This tube carries one rotor of a spraying aircraft. Distances run from its inner end.

- Inner end: a socket's spigot, 28.7 mm across, enters 40 mm. It has a tapped M3 hole on top at 19.75 mm, for a screw that keys the tube.
- A locking sleeve with a bore of 30.3 mm slides on over the inner end, past that hole. Its 30 × 2 mm O-ring is squeezed 0.3 mm on the tube and must not be cut.
- Motor clamps: bore 30 mm, at 329 and 451 mm. A 3 mm dowel enters the top of the tube at each and sets the rotor upright.
- Three 3.5 mm motor leads run through and leave at the outer end. Their connectors sit in a foam plug at about 449 mm.
- Load: 150 N upward at 390 mm.
- Spray and handling outdoors; keep it light.
- 1,200 a year.

At the spigot's end the load acts with a lever of 350 mm: 52.5 N m. The sleeve and clamps fix 30 mm outside. With a wall of 0.6 mm the section modulus is 399 mm³ and the stress 132 MPa. The key hole lies on top, where bending is worst. If the tube worked alone there and the hole tripled the stress, it would reach about 420 MPa, still under 7075-T6's yield near 480.

Stock tube is sawn to 466 mm, its ends are turned, and it is drilled. The inner end tapers from 29.2 to 30 mm over 1.4 mm, about 16°, so that the O-ring rides up without being cut. The key hole is countersunk for the same reason. The outer end is broken 0.2 mm inside and out, for the leads and for hands.

The key and dowel holes are 3.1 mm, through the top wall only and in one line, so the rotor stands true to the socket.

The part in build123d (millimetres):

```python
"""Arm tube. It lies along x, with its top toward +z. Here x runs from the arm's hinge, so the inner end lies at x = 40."""

from build123d import *

def stepped(start, *steps, edge=0.3, bore=False, sharp=()):
    """The (diameter, place) outline of a turned piece. Each step is (diameter, end); proud corners are broken by edge, but for the sharp places."""
    way, outline = -1 if bore else 1, []
    for k, (d, end) in enumerate(steps):
        before, after = (steps[j][0] if 0 <= j < len(steps) else None for j in (k - 1, k + 1))
        first, last = (edge and at not in sharp and (other is None or way * (d - other) > 4 * edge) for other, at in ((before, start), (after, end)))
        outline += [(d - 2 * way * edge, start), (d, start + edge)] if first else [(d, start)]
        outline += [(d, end - edge), (d - 2 * way * edge, end)] if last else [(d, end)]
        start = end
    return outline


KEY_HOLE = 3.1
ARM_REACH = 430  # hinge to rotor
LOCK_TRAVEL = 10
SLEEVE_END = 47
ARM_D, TUBE_WALL, ARM_START, ARM_END = 30, 0.6, 40, 506
ARM_TIP_D, ARM_LEAD_IN = ARM_D - 0.8, ARM_START + 1.4  # 16 degrees at the inner end, to ISO 3601-2: the sleeve's O-ring rides up this
ARM_EDGE = 0.2  # the outer end, where hands and leads pass, and the hole that the O-ring slides over are broken by this
ARM_OUT = [(ARM_TIP_D, ARM_START), *stepped(ARM_LEAD_IN, (ARM_D, ARM_END), edge=ARM_EDGE, sharp=(ARM_LEAD_IN,))]
ARM_IN = stepped(ARM_START, (ARM_D - 2 * TUBE_WALL, ARM_END), edge=ARM_EDGE, bore=True, sharp=(ARM_START,))
KEY_SCREW_X = SLEEVE_END + LOCK_TRAVEL + 2.75  # its head stops the sleeve
CLAMP_X = 61


def half_section(outside, inside=(), axis=Axis.Z):
    """The sketch that is revolved about the axis for a turned piece."""
    plane = Plane(origin=(0, 0, 0), x_dir=(0, 1, 0) if axis == Axis.X else (1, 0, 0), z_dir=(0, 0, -1) if axis == Axis.X else (0, -1, 0))
    inside = list(inside) or [(0, outside[0][1]), (0, outside[-1][1])]
    if inside[0][1] > outside[0][1]:  # a blind bore
        inside = [(0, outside[0][1]), (0, inside[0][1]), *inside]
    with BuildSketch(plane) as section:
        with BuildLine():
            Polyline([(d / 2, z) for d, z in outside + inside[::-1]], close=True)
        make_face()
    return section.sketch


ARM_KEY, *ARM_DOWELS = [(x, 0, ARM_D / 2) for x in (KEY_SCREW_X, ARM_REACH - CLAMP_X, ARM_REACH + CLAMP_X)]  # drilled in one line, they set the rotor upright

with BuildPart() as arm:
    revolve(half_section(ARM_OUT, ARM_IN, Axis.X), Axis.X)
    with Locations(ARM_KEY):
        CounterSinkHole(KEY_HOLE / 2, KEY_HOLE / 2 + ARM_EDGE, ARM_D / 2, counter_sink_angle=90)
    with Locations(*ARM_DOWELS):
        Hole(KEY_HOLE / 2, ARM_D / 2)

result = arm.part
```
